Beside a robot's wrist, an 8 mm rod supports a light extra hose. This post holds the rod on top of the aluminium forearm. The forearm offers one M8 thread, 11 mm long and open at the bottom, in a flat 20 mm spot face sunk 4.4 mm below the forearm's top. The rod must pass 44 mm above that face and dip 9 degrees towards its long end. The rod's direction in plan is set at assembly and must then stay put, and the rod must come out without removing the post. A tug on the hose puts up to 4.4 N m of bending on the post's foot. The shop is dusty, with some spatter. 200 a year.

One thread has to give both a firm hold and a free choice of direction. So the post has an M8 stud 26 mm long: 11 mm goes into the forearm, and the shoulder stays 15 mm above it. A nut in that gap jams the post at any angle. It is a 12 mm high one (DIN 6330), because a thin nut, 4 mm high, would lie wholly inside the 4.4 mm deep spot face, where no spanner reaches its flats. The high one stands 7.6 mm out of it.

It is turned from C45 and blackened. A thread relief, 6.2 mm across, lies under the shoulder and is the weakest section. There 4.4 N m gives 4,400 / 23.4 = 190 MPa, which C45 bears.

Above the shoulder a 14 mm shank, 19 mm long, carries a 22 mm head. The head is cross-drilled 8.1 mm at 29 mm above the shoulder, and so 44 mm above the spot face, tilted by 9 degrees. An M5 set screw comes down from the top on to the rod, so a fitter can slide the rod out by loosening one screw.

The model is in CadQuery:

```python
"""Rod post. The origin is on its axis at the shoulder, 15 mm above the forearm's spot face."""

import cadquery as cq

LEAD_IN = 0.5
POST_GAP = 15  # room for a 12 mm high jam nut, whose flats stand out of the spot face
POST_D = 22
POST_HIGH = 40
ROD_D = 8
ROD_HIGH = 29
ROD_DIP = 9

POST_STUD, POST_RELIEF = 11 + POST_GAP, (6.2, 2.5)
ROD_POST = [  # (radius, z)
    (0, -POST_STUD),
    (4 - LEAD_IN, -POST_STUD),
    (4, -POST_STUD + LEAD_IN),
    (4, -POST_RELIEF[1]),
    (POST_RELIEF[0] / 2, -POST_RELIEF[1]),
    (POST_RELIEF[0] / 2, 0),
    (7 - LEAD_IN, 0),
    (7, LEAD_IN),
    (7, 19),
    (POST_D / 2 - LEAD_IN, 19),
    (POST_D / 2, 19 + LEAD_IN),
    (POST_D / 2, POST_HIGH - LEAD_IN),
    (POST_D / 2 - LEAD_IN, POST_HIGH),
    (0, POST_HIGH),
]

rod_hole = (
    cq.Workplane("YZ")
    .circle((ROD_D + 0.1) / 2)
    .extrude(POST_D, both=True)
    .rotate((0, 0, 0), (0, 1, 0), ROD_DIP)
    .translate((0, 0, ROD_HIGH))
)

post = (
    cq.Workplane("XZ")
    .polyline(ROD_POST)
    .close()
    .revolve(360, (0, 0, 0), (0, 1, 0))
    .faces(">Z")
    .workplane(origin=(0, 0, POST_HIGH))
    .hole(5, POST_HIGH - ROD_HIGH)
    .cut(rod_hole)
)

result = post
```
